Inside a robot's forearm, 53 mm wide at this point, a bevel pinion of 12 teeth (module 1.5, pressure angle 25 degrees, face 8 mm) must drive a 6 mm wide HTD 5M belt. The bevel stage reduces 2.83:1, and the belt goes on at 2:1 to a 28-tooth pulley. Everything turns on a fixed 5 mm pin across the forearm, between two small lands that lie 4.1 mm on one side of the pinion's axis and 20.1 mm on the other; the belt runs round the second, and the forearm's wall, 0.4 mm behind that land's face, guides its outer edge. The rated torque here is 0.7 N m, in a dry room, and ten sets a year are wanted.

The ratios ask for a 34-tooth bevel wheel and a 14-tooth belt pinion. I make them one PETG piece with the belt teeth on the wheel's back, so the torque crosses no joint and the wheel doubles as the belt's flange. Over its tips the wheel measures 52 mm, which just fits the forearm.

The belt pulls 0.7 / 0.0111 = 63 N, light enough for printed teeth.

Two 5 x 11 x 5 bearings sit in the ends, flush with the lands, with their middles 19.2 mm apart. The belt runs almost over one of them. Under the belt teeth 2.9 mm of plastic is left outside that bearing. On the other side a 16 mm hub reaches through the wheel's hollow face past the pinion's axis, which gives the wide spacing that keeps the wheel from tilting out of mesh.

It is printed belt pinion down in 0.1 mm layers, with the wheel's back on supports.

The part in FreeCAD (millimetres):

```python
"""Wrist bevel wheel. The bevel wheel, with the belt's pinion on its back."""

import math
import FreeCAD as App
import Part
from FreeCAD import Vector

LEAD_IN = 0.5
PRESS = 0.08  # a bearing in a printed seat, or on a printed journal
B685 = (5, 11, 5)
PITCH = 5
PITCH_DEPTH = 0.57
GROOVE_R, GROOVE_H, GROOVE_FLANK = 1.6, 2.2, 6
DRIVE_TEETH = 14
WRIST_BEVEL_TEETH, PRESSURE_ANGLE, BACKLASH, HEEL = (12, 34), 25, 0.3, -1.55
WRIST_MODULE = 1.5
WRIST_FACE = 8
WRIST_WHEEL_BACK = 13
WRIST_WHEEL_HUB = (16, 4.1)
WRIST_PULLEY_Y = 20.1
AXIS = Vector(0, 0, 1)


def polar(r, angle, centre=Vector(0, 0, 0)):
    return centre + Vector(r * math.cos(math.radians(angle)), r * math.sin(math.radians(angle)), 0)


def around(shape, count):
    """Copies of a shape, evenly spaced round z."""
    return [shape.rotated(Vector(0, 0, 0), AXIS, 360 * k / count) for k in range(count)]


def revolved(profile):
    """A solid round z from (diameter, z) corners."""
    points = [Vector(d / 2, 0, z) for d, z in profile]
    face = Part.Face(Part.makePolygon(points + points[:1]))
    return face.revolve(Vector(0, 0, 0), AXIS, 360)


def toward(span, amount):
    return math.copysign(amount, span[1] - span[0])


def bore(d, span):
    return revolved([(0, span[0]), (d, span[0]), (d, span[1]), (0, span[1])])


def seat(d, span, lead=LEAD_IN):
    """A fitting bore, from its chamfered mouth to its floor."""
    return revolved([(0, span[0]), (d + 2 * lead, span[0]), (d, span[0] + toward(span, lead)), (d, span[1]), (0, span[1])])


def bearing_seat(part, bearing, mouth, floor):
    """Grips the outer ring; the floor is relieved under the inner one."""
    part = part.cut(seat(bearing[1] - PRESS, (mouth, floor)))
    return part.cut(bore(ring_face(bearing)[1], (mouth, floor + toward((mouth, floor), LEAD_IN))))


def hull(start, r0, end, r1):
    """Two circles and their common tangents."""
    heading = math.degrees(math.atan2(end.y - start.y, end.x - start.x))
    spread = math.degrees(math.acos((r0 - r1) / start.distanceToPoint(end)))
    left, right = heading + spread, heading - spread
    edges = [
        Part.Arc(polar(r0, left, start), polar(-r0, heading, start), polar(r0, right, start)).toShape(),
        Part.LineSegment(polar(r0, right, start), polar(r1, right, end)).toShape(),
        Part.Arc(polar(r1, right, end), polar(r1, heading, end), polar(r1, left, end)).toShape(),
        Part.LineSegment(polar(r1, left, end), polar(r0, left, start)).toShape(),
    ]
    return Part.Face(Part.Wire(edges))


def ring_face(bearing):
    """Diameters up to which a shoulder touches the inner ring only, and from which the outer ring only."""
    d, outside, _ = bearing
    return d + 0.3 * (outside - d), outside - 0.3 * (outside - d)


def pitch_r(teeth):
    return teeth * PITCH / (2 * math.pi)


def tip_r(teeth):
    return pitch_r(teeth) - PITCH_DEPTH


def pulley(teeth, z, height):
    """HTD 5M grooves, one of them on x: a round floor, and flanks that open."""
    floor = tip_r(teeth) - GROOVE_H + GROOVE_R
    groove = hull(Vector(floor, 0, z), GROOVE_R, Vector(floor + GROOVE_H, 0, z), GROOVE_R + GROOVE_H * math.sin(math.radians(GROOVE_FLANK)))
    rim = Part.makeCylinder(tip_r(teeth), height, Vector(0, 0, z))
    return rim.cut(around(groove.extrude(Vector(0, 0, height)), teeth))


def tooth_gap(module, teeth, origin, outward, size=1):
    """The space between two involute teeth, on a plane through the pitch point that holds y and the outward direction."""
    r, alpha = module * teeth / 2, math.radians(PRESSURE_ANGLE)
    base, root, top = r * math.cos(alpha), r - 1.25 * module, r + 1.5 * module
    low = max(base + 0.02, root + 0.1 * module)

    def point(radius, hand):
        slope = math.acos(base / max(radius, low))
        a = (math.pi * module + BACKLASH) / (4 * r) + math.tan(slope) - slope - math.tan(alpha) + alpha
        return (origin + outward * (radius * math.cos(a) - r) + Vector(0, hand * radius * math.sin(a), 0)) * size

    def flank(hand):
        points = [point(low + (top - low) * k / 5, hand) for k in range(6)]
        curve = Part.BSplineCurve()
        curve.interpolate(points[::-1] if hand > 0 else points)
        return curve.toShape()

    return Part.Wire([
        Part.makeLine(point(root, 1), point(root, -1)),
        Part.makeLine(point(root, -1), point(low, -1)),
        flank(-1),
        Part.makeLine(point(top, -1), point(top, 1)),
        flank(1),
        Part.makeLine(point(low, 1), point(root, 1)),
    ])


def bevel_point(module, teeth, mate, height):
    """Diameter and z of the back cone, that high above the pitch circle."""
    cone = math.atan2(teeth, mate)
    return module * teeth + 2 * height * math.cos(cone), height * math.sin(cone) - module * mate / 2


def bevel_wheel(module, teeth, mate, face, back, hub):
    """A straight bevel gear under its apex at the origin, with a web to its back, a hub and a gap on x."""
    r, h = module * teeth / 2, module * mate / 2
    cone = math.atan2(r, h)
    toe = 1 - face / math.hypot(r, h)
    tip, heel = (bevel_point(module, teeth, mate, height * module) for height in (1, HEEL))
    hub_d, hub_z = hub
    blank = revolved([
        (0, -back), (heel[0], -back), heel, tip,
        (toe * tip[0], toe * tip[1]), (toe * heel[0], toe * heel[1]),
        (hub_d, toe * heel[1]), (hub_d, hub_z), (0, hub_z),
    ])
    origin, outward = Vector(r, 0, -h), Vector(math.cos(cone), 0, math.sin(cone))
    sections = [tooth_gap(module, teeth / math.cos(cone), origin, outward, size) for size in (1.04, toe - 0.06)]
    gap = Part.makeLoft(sections, True, True)
    return blank.cut(around(gap, teeth))


# drawn round z, then laid along y
hub_y = WRIST_WHEEL_HUB[1]
wheel = bevel_wheel(WRIST_MODULE, *WRIST_BEVEL_TEETH[::-1], WRIST_FACE, WRIST_WHEEL_BACK, WRIST_WHEEL_HUB)
wheel = wheel.fuse(pulley(DRIVE_TEETH, -WRIST_PULLEY_Y, WRIST_PULLEY_Y - WRIST_WHEEL_BACK))
wheel = bearing_seat(wheel, B685, hub_y, hub_y - B685[2])
wheel = bearing_seat(wheel, B685, -WRIST_PULLEY_Y, B685[2] - WRIST_PULLEY_Y)
wheel = wheel.cut(bore(ring_face(B685)[1], (hub_y, -WRIST_PULLEY_Y)))

result = wheel.rotated(Vector(0, 0, 0), Vector(1, 0, 0), -90)
Part.show(result)
```
